Please design the carrier that keeps rotor vibration away from a drone's flight controller.

Origin at the middle of the controller, z = 0 on the deck below. The controller is 42 mm wide and 84 mm long, weighs 60 g, and has M3 threads 6 mm deep in its base at (±15, ±22). The carrier rests on four self-adhesive foam pads, 12 x 12 mm and 5 mm thick, centred at (±14, ±34). Nothing else may tie it to the deck, or the pads are bypassed.

Battery packs stand on both sides and leave 50 mm between them, or 47 mm where their straps pass beside the controller. The load is only the controller's weight, at up to 2 g. It sits under a canopy, dry. 200 a year.

A flat plate is enough here, since the pads do the isolating and the load is about 1 N. I rout it from 2 mm phenolic laminate, 42 x 88 mm, which weighs about 8 g.

Its width equals the controller's, so it leaves 4 mm to the pack on each side, and 2.5 mm to the straps. The length shows 2 mm beyond each end of the controller, and gives each pad its full area, with 1 mm to the long edge and 4 mm to the end.

Four 3.4 mm holes take M3 screws from below. Their button heads are under 2 mm high and hang in the 5 mm space beside the pads, so they don't touch the deck. An M3 x 6 screw then enters the controller by 4 mm, short of the thread's end. The corners have a 4 mm radius, and there is an 18 x 40 mm window in the middle.

The part in build123d (millimetres):

```python
"""Avionics tray. z = 0 at its underside, which lies 5 mm above the deck."""

from build123d import *

CLEAR = {2: 2.2, 2.5: 2.7, 3: 3.4, 4: 4.5, 5: 5.5}
TRAY_W = 42
TRAY_L = 88
TRAY_T = 2


def corners(wide, long, x=0, y=0):
    return [(x + i * wide / 2, y + j * long / 2) for i in (-1, 1) for j in (-1, 1)]


ORIGIN = [(0, 0)]
PILOT_SCREWS = corners(30, 44)


def rod(d, low, high, at=ORIGIN, plane=Plane.XY, mode=Mode.ADD):
    with BuildSketch(plane.offset(low), mode=Mode.PRIVATE) as s:
        with Locations(*at):
            Circle(d / 2)
    extrude(s.sketch, high - low, dir=plane.z_dir, mode=mode)


def holes(d, low, high, at=ORIGIN, plane=Plane.XY):
    rod(d, low, high, at, plane, Mode.SUBTRACT)


def block(x0, x1, y0, y1, low, high, r=0, at=ORIGIN, plane=Plane.XY, mode=Mode.ADD):
    with BuildSketch(plane.offset(low), mode=Mode.PRIVATE) as s:
        with Locations(*[(x + (x0 + x1) / 2, y + (y0 + y1) / 2) for x, y in at]):
            if 2 * r >= min(x1 - x0, y1 - y0) - 1e-6:
                SlotOverall(max(x1 - x0, y1 - y0), 2 * r, rotation=0 if x1 - x0 > y1 - y0 else 90)
            elif r:
                RectangleRounded(x1 - x0, y1 - y0, r)
            else:
                Rectangle(x1 - x0, y1 - y0)
    extrude(s.sketch, high - low, dir=plane.z_dir, mode=mode)


def pocket(*sizes, **more):
    block(*sizes, mode=Mode.SUBTRACT, **more)


with BuildPart() as p:
    block(-TRAY_W / 2, TRAY_W / 2, -TRAY_L / 2, TRAY_L / 2, 0, TRAY_T, 4)
    pocket(-9, 9, -20, 20, 0, TRAY_T, 5)
    holes(CLEAR[3], 0, TRAY_T, PILOT_SCREWS)

result = p.part
```
